- Keeps the top of a suspension spring in place under a robot's chassis.
- Chassis: 4 mm steel plate with an M4 thread on the spring's axis. The spring's end bears on the plate itself.
- Spring: 2 mm wire, 28 mm inside, 8 active coils, 79 mm long as fitted.
- Measured down from the plate, the spring's foot moves between 64 and 94 mm. It tilts by 5° and shifts sideways by up to 2 mm.
- The spring's 35 N doesn't pass through this piece, which only gets light side rubbing.
- Damp floors, no lubrication.
- Two per robot, 200 a year.

Only side contact reaches this piece, but the wire rubs on it at every bump, and nobody will grease it. Acetal slides dry on steel and doesn't rust. The shape is a plain round sleeve, so it is turned from bar.

At 26 mm outside it has 1 mm of play all round in the 28 mm spring, so the coils can tilt without jamming. The fitted coils lie about 9 mm apart. A length of 13 mm reaches past the closed end and the first open coil, so the spring can't walk off, and the moving foot stays far below. The 4.5 mm bore takes an M4 × 16 screw from below, which leaves 3 mm of thread in the plate. Chamfers of 0.5 mm lead the spring on.

The part in FreeCAD (millimetres):

```python
"""Spring seat."""

import FreeCAD as App
import Part
from FreeCAD import Vector

SPRING_SEAT = (26, 13)
CLEAR = {3: 3.4, 4: 4.5, 5: 5.5, 6: 6.6, 8: 9}  # clearance holes to ISO 273
EDGE = 0.5
outside = SPRING_SEAT[0]
bore = CLEAR[4]
length = SPRING_SEAT[1]

body = Part.makeCylinder(outside / 2, length)
rims = [e for e in body.Edges if isinstance(e.Curve, Part.Circle)]
body = body.makeChamfer(EDGE, rims)

result = body.cut(Part.makeCylinder(bore / 2, length))
Part.show(result)
```
